A hand-pumped reagent dispenser needs an inlet valve body that screws up into its valve block, admits liquid on the filling stroke and shuts on the press. Measured down from the body's top face, the port is reamed to 8.5 mm as far as 2.8 mm and threaded M10 × 1 from 4.3 mm to its mouth at 15.3 mm; a separate ball stop enters the top on a 6.58 mm stem, 3.5 mm long, and its 7.8 mm flange is clamped against the port's shoulder. The body holds a 5 mm ceramic ball, centred 7.0 mm down when shut and free to rise 1.5 mm, and carries an FEP filling tube of 8 mm outside and 6 mm bore. It sees 2.5 bar from above, dilute acids, alkalis and alcohols, and steam at 121 °C; it must pass a 30 mm bottle mouth and unscrew with a spanner. We need 20,000 a year.

The reagents and steam point to PTFE, which also makes a soft seat for a hard ball. It cannot be injection moulded like PP, so the body is turned from rod and its hexagon milled.

The nose is 8.58 mm across, 0.08 mm tight in the reamed bore, and seals there as well as at the clamped flange. Pressure pushes the body out with 0.25 × π/4 × 8.5² = 14 N, which the M10 × 1 thread carries over about 8 mm.

The ball's chamber is 6 mm wide. The ring around the ball is 8.6 mm², more than the 7.1 mm² of the 3 mm bore below, so the chamber does not throttle the flow. A 90° cone seats the ball on a 3.54 mm circle.

Below the 12 mm hexagon, a 7 mm nipple holds the tube with a 6.5 mm land and barb. The whole body is 29.5 mm long and leaves the bottle mouth with the pump.

The model, in FreeCAD:

```python
"""Inlet valve, drawn upside down: z = 0 is its top face, and z runs down toward the filling tube."""

import math
import FreeCAD as App
import Part
from FreeCAD import Vector

VALVE_THREAD = (10, 1)
FINE_RELIEF = 2
SEAL_D = 8.5
PASSAGE_D = 3
BALL_D, BALL_LIFT, SEAT_D, CHAMBER_D = 5, 1.5, 5, 6
BALL_RISE = BALL_D / 2 * math.sqrt(2)  # centre above the apex of a 90 degree seat
HEX_AF, HEX_L, NIPPLE_L, GRIP = 12, 5, 7, 0.08
BARB = 0.25
BARB_LAND = 2.5
BARB_BACK = 4.5
BARB_CREST = 5
NOSE_D, NOSE_L, NOSE_CHAMFER, VALVE_THREAD_END = SEAL_D + GRIP, 6.5, 0.3, 15.5
PLUG_L = 3.5
STOP_PLUG = 6.5
INLET_HEX = VALVE_THREAD_END + FINE_RELIEF
FILL_TUBE = (8, 6)
INLET_BALL = PLUG_L + math.sqrt((BALL_D / 2) ** 2 - (PASSAGE_D / 2) ** 2) + BALL_LIFT
INLET_CHAMBER = INLET_BALL + BALL_RISE - SEAT_D / 2


def section(*points):
    """A closed outline, on the XZ plane from (radius, height) points."""
    corners = [Vector(radius, 0, z) for radius, z in points]
    return Part.Face(Part.makePolygon(corners + corners[:1]))


def valve_outline(hexagon):
    """Nose, thread and shank of a valve body, up to its hexagon. The nose is tight in its bore, and the thread starts clear of the tap's lead."""
    r, nose = VALVE_THREAD[0] / 2, NOSE_D / 2
    return [(nose - NOSE_CHAMFER, 0), (nose, NOSE_CHAMFER), (nose, NOSE_L), (r, NOSE_L + r - nose), (r, VALVE_THREAD_END), (nose, VALVE_THREAD_END), (nose, hexagon)]


def chamber_outline(plug, depth):
    """The hollow in a valve's nose: a bore for its plug, then the ball's chamber."""
    return [(0, 0), (plug / 2 + 0.2, 0), (plug / 2, 0.2), (plug / 2, PLUG_L + 0.3), (CHAMBER_D / 2, PLUG_L + 0.3), (CHAMBER_D / 2, depth)]


def nipple_outline(start, tube):
    """A land that keeps the tube square, a neck and a barb."""
    r, crest = tube[1] / 2, tube[1] / 2 + BARB
    return [(radius, start + z) for radius, z in ((crest, 0), (crest, BARB_LAND), (r, BARB_LAND), (r, BARB_BACK), (crest, BARB_BACK), (crest, BARB_CREST), (r - 0.2, NIPPLE_L))]


end, bore = INLET_HEX + HEX_L, PASSAGE_D / 2
body = section((0, 0), *valve_outline(INLET_HEX), *nipple_outline(end, FILL_TUBE), (0, end + NIPPLE_L)).revolve(Vector(0, 0, 0), Vector(0, 0, 1), 360)
seat = [(SEAT_D / 2, INLET_CHAMBER), (bore, INLET_CHAMBER + SEAT_D / 2 - bore)]
hollow = section(*chamber_outline(STOP_PLUG, INLET_CHAMBER), *seat, (bore, end + NIPPLE_L), (0, end + NIPPLE_L)).revolve(Vector(0, 0, 0), Vector(0, 0, 1), 360)

corner = HEX_AF / 2 / math.cos(math.pi / 6)
corners = [Vector(corner * math.cos(i * math.pi / 3), corner * math.sin(i * math.pi / 3), INLET_HEX) for i in range(6)]
hexagon = Part.Face(Part.makePolygon(corners + corners[:1])).extrude(Vector(0, 0, HEX_L))

result = hexagon.fuse(body).cut(hollow).removeSplitter()
Part.show(result)
```
